Each wheel of a toy brick car needs a body that carries a soft tyre and is pushed by hand onto a cross-shaped axle, 4.7 mm across with 1.8 mm arms, whose end lies 3.9 mm outside the wheel's middle plane while a bush, 7.4 mm across, ends 4.1 mm inside it. From the same plane the tyre reaches 7.5 mm to each side, and it holds on by two inward beads with a free bore of 38.1 mm, each lying between 5.2 and 7.5 mm from the plane, with a hollow up to at least 43 mm across between them; children also want to plug the system's 4.9 mm pins in, 8 mm from the centre. Loads are 11.5 N from a leaning hand and 71 N mm from the stalled drive, and 400,000 are needed yearly.

The tyre must neither slip round nor walk off. The seats at both ends are 39 mm across, so the beads stretch by 0.9 mm and grip. Between them a band stands 0.8 mm proud and 10.2 mm wide, which leaves each bead 0.1 mm and locks it sideways.

ABS is stiff and cheap, and injection moulding gives the seat and the tight bore in one shot. The mould parts on the band, and the gate lies there too, so the tyre hides both marks.

Four spokes join barrel and hub. They are 7.8 mm thick, the length over which the axle can grip. They are 6.4 mm wide and widen toward the hub, so that about 0.8 mm of wall is left between the windows and the counterbores of the four pin holes; spokes 5.2 mm wide would leave none. Pockets 2.4 mm deep from both faces leave a 3 mm web, which saves material and limits sink marks. Their walls have 1 degree of draft, so that they leave the mould cleanly, which takes 0.04 mm over their depth. The barrel has a 1.2 mm wall at its edges and a low band inside. The cross bore is drafted both ways from its middle and grips by 0.06 mm on average.

Each pin hole has the system's counterbore, 6.2 mm across and 0.8 mm deep, at both faces. In a plain hole a pin's collar stays wholly outside, and its 5.5 mm lips stop 1.2 mm short of the far face, squeezed in the bore, so the pin holds by friction but doesn't snap in. With the counterbores the collar sinks in and the lips spring open at the far side. The pockets leave rings 7.6 mm across round the pin holes, which keeps 0.7 mm of wall round each counterbore.

The part in CadQuery (millimetres):

```python
"""Rim."""

from math import radians, tan
import cadquery as cq

PITCH = 8
GAP = 0.2  # between neighbours
THICK = PITCH - GAP
HOLE = 4.84  # the system's pin hole
GRIP = 0.06
CBORE, CBORE_H, LEAD_IN = 6.2, 0.8, 0.2  # a pin's collar sinks into one counterbore, its lips open in the other
RING, PIN_RING = 0.9, 7.6  # wall round the axle and along the spokes; across the ring round a counterbore
POCKET_H = 2.4
AXLE, ARM = 4.7, 1.8
DRAFT, POCKET_DRAFT = 0.6, 1
TYRE_R = 26
TYRE_W = 15
TYRE_WALL = 2.3
RIM_R, RIM_WALL = 19.5, 1.3
RIM_BAND = 0.8
SPOKE_W, WINDOW_R = 6.4, 9
RIM_STEP = (0.9, 5.8)  # the band inside the barrel, between the spokes: high, wide


def cross(less=0.0):
    """Section of a cross axle; with less = GRIP, of the bore that grips it."""
    return (
        cq.Sketch()
        .rect(PITCH, ARM - less)
        .rect(ARM - less, PITCH)
        .circle((AXLE - less) / 2, mode="i")
        .clean()
    )


def turned(points):
    """A solid of revolution about z from its (radius, z) corners."""
    return cq.Workplane("XZ").polyline(points).close().revolve(360, (0, 0, 0), (0, 1, 0))


def both_ways(half):
    """A (radius, z) outline and its mirror image below z = 0."""
    return half + [(r, -z) for r, z in reversed(half) if z]


def cross_hole(thick=THICK):
    """A cross bore along z, drafted both ways from its middle."""
    return (
        cq.Workplane("XY", origin=(0, 0, -thick / 2))
        .placeSketch(cross(GRIP - thick / 2 * tan(radians(DRAFT))))
        .extrude(thick / 2, taper=DRAFT)
        .mirror("XY", union=True)
    )


def spokes(inset, reach):
    """Four spokes that run into each other in arcs."""
    side = SPOKE_W / 2 - inset
    spacing = 2 * (side + TYRE_R)
    return (
        cq.Sketch()
        .circle(reach)
        .rarray(spacing, spacing, 2, 2)
        .rect(2 * TYRE_R, 2 * TYRE_R, mode="s")
        .clean()
        .reset()
        .vertices(cq.selectors.BoxSelector((-SPOKE_W, -SPOKE_W, -1), (SPOKE_W, SPOKE_W, 1)))
        .fillet(WINDOW_R + inset)
        .reset()
    )


def pin_hole():
    """The system's hole along z, counterbored at both ends and drafted both ways from its middle."""
    step = THICK / 2 - CBORE_H
    return turned(both_ways([(0, THICK / 2), (CBORE / 2, THICK / 2), (CBORE / 2 - 0.05, step), (HOLE / 2 + LEAD_IN, step),
                             (HOLE / 2 + 0.05, step - LEAD_IN), (HOLE / 2 - 0.02, 0)]))


def ring(r):
    """What the pockets leave standing round a bore; it widens with draft toward the web."""
    return turned(both_ways([(0, THICK / 2), (r, THICK / 2), (r + THICK / 2 * tan(radians(POCKET_DRAFT)), 0)]))


def at_pins(body):
    """Four copies of a body, one at each pin hole."""
    shape = body.val()
    return cq.Workplane("XY").polarArray(PITCH, 0, 360, 4).eachpoint(lambda loc: shape.moved(loc))


def pockets(reach):
    """Drafted pockets in both faces of the spokes."""
    return (
        cq.Workplane("XY", origin=(0, 0, -THICK / 2))
        .placeSketch(spokes(RING, reach))
        .extrude(POCKET_H, taper=POCKET_DRAFT)
        .mirror("XY", union=True)
        .cut(ring(HOLE / 2 + RING))
        .cut(at_pins(ring(PIN_RING / 2)))
    )


edge, band, inside = TYRE_W / 2, TYRE_W / 2 - TYRE_WALL - 0.1, RIM_R - RIM_WALL
barrel = turned([(inside - 0.5, 0), (inside, edge), (RIM_R - 0.06, edge), (RIM_R, band), (RIM_R + RIM_BAND - 0.1, band - 0.3), (RIM_R + RIM_BAND, 0),
                 (RIM_R + RIM_BAND - 0.1, 0.3 - band), (RIM_R, -band), (RIM_R - 0.06, -edge), (inside, -edge)])
step_r, step_z = inside - 0.3 - RIM_STEP[0], RIM_STEP[1] / 2
step_band = turned([(step_r - 0.1, 0), (step_r, step_z), (inside, step_z), (inside, -step_z), (step_r, -step_z)])
web = cq.Workplane("XY").placeSketch(spokes(0, inside + 0.5)).extrude(THICK / 2, both=True, taper=DRAFT)

result = (
    barrel.union(step_band)
    .union(web)
    .cut(pockets(step_r - 0.2))
    .cut(cross_hole())
    .cut(at_pins(pin_hole()))
)
```
